One long wall is needed for a machine's control box, removable and tied to its neighbours by M4 screws driven from outside. From the middle of the box's underside its outer face stands at x = −140; the floor's top is at z = 3, the lid's underside at z = 280.5 and the end panels' inner faces at y = ±198.5, with screws coming through floor and lid at x = −129, y = −160, 0 and 160, and through each end at x = −129, z = 14 and 268. A power supply inside reaches x = −116.5, an M5 earth stud belongs at y = 90, z = 200, the air is dusty, and 60 are wanted a year.

Each neighbour's screws arrive 11 mm inside the wall's outer face, so the wall needs a flange along all four edges. It becomes a shallow tray of 1.5 mm DC01 sheet, laser cut and folded, 397 mm long and 277.5 mm high. The flanges are 19 mm wide, which leaves 8 mm of metal beyond each screw's centre and 4.5 mm of air to the power supply.

Sheet this thin cannot hold an M4 thread that is opened for service, so ten 5.4 mm holes take self-clinching nuts: three along the top, three along the bottom and two in each end. Nobody then has to hold a nut inside a full box.

The flanges stop short of each other at the corners, so all four fold freely and nothing is welded there. Top and bottom flanges only 359 mm long, a flange's width short at either end, would leave a slot 19 mm long and 4 mm high open at each corner, which lets dust in to the power supply. They are therefore 389 mm long, which still clears the end flanges by 2.5 mm, and the 4 mm square notch left at each corner is filled flush with sealant after coating. The sealant cures before the wall is fitted, so that it doesn't glue the wall to its neighbours. A 5 mm hole takes the pressed-in earth stud, since powder coat on the joints cannot be trusted to earth the panel.

CAD program (CadQuery, mm):

```python
"""Controller side."""

import cadquery as cq

BOTH = (-1, 1)


def grid(width, height):
    return [(i * width / 2, j * height / 2) for i in BOTH for j in BOTH]


PANEL_T = 1.5
SHEET_T = 3
CLINCH_D = 5.4
BOX_W = 280
BOX_D = 400
BOX_H = 282
BOX_FLANGE = 19
BOX_EDGE = 11
BOX_IN = BOX_D / 2 - PANEL_T
BOX_END_SCREWS = [(x, BOX_H / 2 + z) for x, z in grid(BOX_W - 2 * BOX_EDGE, BOX_H - 28)]
BOX_LID_SCREWS = grid(BOX_W - 2 * BOX_EDGE, BOX_D - 80) + [(s * (BOX_W / 2 - BOX_EDGE), 0) for s in BOTH]
BOND_AT = (90, 200)

wall, low, top, bend = -BOX_W / 2, SHEET_T, BOX_H - PANEL_T, 2 * PANEL_T


def channel(plane, half_span, half_width):
    """The wall with a flange bent in at each end of its span; bend is the outside radius."""
    return (
        cq.Workplane(plane, origin=(wall, 0, (top + low) / 2))
        .moveTo(BOX_FLANGE, half_span)
        .lineTo(bend, half_span)
        .tangentArcPoint((0, half_span - bend), relative=False)
        .lineTo(0, bend - half_span)
        .tangentArcPoint((bend, -half_span), relative=False)
        .lineTo(BOX_FLANGE, -half_span)
        .lineTo(BOX_FLANGE, PANEL_T - half_span)
        .lineTo(bend, PANEL_T - half_span)
        .tangentArcPoint((PANEL_T, bend - half_span), relative=False)
        .lineTo(PANEL_T, half_span - bend)
        .tangentArcPoint((bend, half_span - PANEL_T), relative=False)
        .lineTo(BOX_FLANGE, half_span - PANEL_T)
        .close()
        .extrude(half_width, both=True)
    )


# the corner notches are filled with sealant after coating
side = channel("XY", BOX_IN, (top - low) / 2 - bend - 1).union(
    channel("XZ", (top - low) / 2, BOX_IN - bend - 1)
)

end_holes = (
    cq.Workplane("XZ", origin=(0, BOX_IN, 0))
    .pushPoints([(x, z) for x, z in BOX_END_SCREWS if x < 0])
    .circle(CLINCH_D / 2)
    .extrude(2 * BOX_IN)
)
lid_holes = (
    cq.Workplane("XY", origin=(0, 0, low))
    .pushPoints([(x, y) for x, y in BOX_LID_SCREWS if x < 0])
    .circle(CLINCH_D / 2)
    .extrude(top - low)
)
bond_hole = cq.Workplane("YZ", origin=(wall, 0, 0)).moveTo(*BOND_AT).circle(5 / 2).extrude(PANEL_T)

result = side.cut(end_holes).cut(lid_holes).cut(bond_hole)
```
